Please design the joint between an upright rod and the crossbar of a shin support. Take the crossbar's axis and its end face as datum. The bar ends in a 50 mm flange with an M8 thread 18 mm deep on its axis. The therapist must be able to turn the bar and lock it by hand, with a bought clamping lever: M8 stud 45 mm long, 18 mm boss.

The rod is a 20 mm square tube, upright, with its centre line 22 mm to one side of the bar's axis. It fills the space from 10 to 30 mm behind the end face and has cross holes for M5 screws 14 mm above and below the axis. The shin may pull 100 N along the rod, 100 mm in front of the end face. Skin can touch the part, and it gets wiped down. Quantity is 80 a year.

A round body suits a bar that turns against it, so I turn this from 6061 bar, 76 mm in diameter and 30 mm thick, with 2 mm chamfers for the skin. The step is milled after these chamfers and would leave sharp edges where the rod doesn't cover them: the floor's rim, the shoulder's ends and its long edge in the back face, which the tube's round corner leaves bare. So they get a 1 mm chamfer of their own, finished with a file in the two corners where rim and shoulder meet. The part is then coated.

One milled step, 20 mm deep, starts 12 mm from the axis and seats the square rod, whose back ends level with the body. The step's shoulder keeps the rod from twisting. At 76 mm diameter, and with its rim chamfered, the floor still backs the rod's far edge over 37 mm, beyond both screws. The floor is 10 mm thick. Its M5 holes open 23.6 mm from the axis, just under the rim of the bar's flange, so no screw may stand proud of the end face. An M5x30 with a 1 mm washer under its head ends 1 mm short of it and keeps 9 mm of thread, 1.8 diameters. The pull asks about 100 N x 110 mm / 28 mm = 390 N of one screw.

The lever's stud passes an 8.5 mm centre hole and leaves 15 mm for the bar's thread.

CAD program (build123d, mm):

```python
"""Knee head."""

from build123d import *

ROD = 20
KNEE_OFFSET = 22
KNEE_D = 76
KNEE_T = 30
EDGE = 1  # chamfer of the step's edges
Z = Vector(0, 0, 1)
CUT = Mode.SUBTRACT


def at(point, way=Z):
    return Plane(Vector(point), z_dir=way).location


def block(x0, x1, y0, y1, z0, z1, mode=Mode.ADD, r=0):
    with BuildSketch(Plane.XY.offset(z0)) as outline:
        with Locations(((x0 + x1) / 2, (y0 + y1) / 2)):
            RectangleRounded(x1 - x0, y1 - y0, r) if r else Rectangle(x1 - x0, y1 - y0)
    extrude(outline.sketch, z1 - z0, mode=mode)


def rods(d, points, way, length, mode=Mode.ADD):
    with Locations(*[at(p, way) for p in points]):
        Cylinder(d / 2, length, align=(Align.CENTER, Align.CENTER, Align.MIN), mode=mode)


def drill(d, points, way, depth):
    rods(d, points, way, depth, CUT)


def holes(d, points, z0, z1):
    drill(d, [(x, y, z0) for x, y in points], Z, z1 - z0)


# What the step takes away, with the chamfers of its edges. Square bars, turned by 45 degrees, cut those of the shoulder.
with BuildPart() as step:
    shoulder, floor, bar = KNEE_OFFSET - ROD / 2, KNEE_T - ROD, 3 * EDGE * 2 ** 0.5
    end = (KNEE_D ** 2 / 4 - shoulder ** 2) ** 0.5
    block(shoulder, KNEE_D, -KNEE_D, KNEE_D, floor - 2 * EDGE, KNEE_T)
    with Locations(*[(shoulder + EDGE, s * (end + EDGE), KNEE_T - ROD / 2 - EDGE) for s in (1, -1)]):  # the shoulder's ends
        Box(bar, bar, ROD + 2 * EDGE, rotation=(0, 0, 45))
    with Locations((shoulder + EDGE, 0, KNEE_T + EDGE)):  # its long edge
        Box(bar, 2 * KNEE_D, bar, rotation=(0, 45, 0))
    with Locations((0, 0, floor - EDGE)):  # the floor, whose rim is left as a cone
        Cone(KNEE_D / 2 + EDGE, KNEE_D / 2 - EDGE, 2 * EDGE, mode=CUT)

with BuildPart() as part:
    rods(KNEE_D, [(0, 0, 0)], Z, KNEE_T)
    chamfer(part.edges().filter_by(GeomType.CIRCLE), 2)
    add(step.part, mode=CUT)
    holes(8.5, [(0, 0)], 0, KNEE_T)
    holes(5, [(KNEE_OFFSET, -14), (KNEE_OFFSET, 14)], 0, KNEE_T)

result = part.part
```
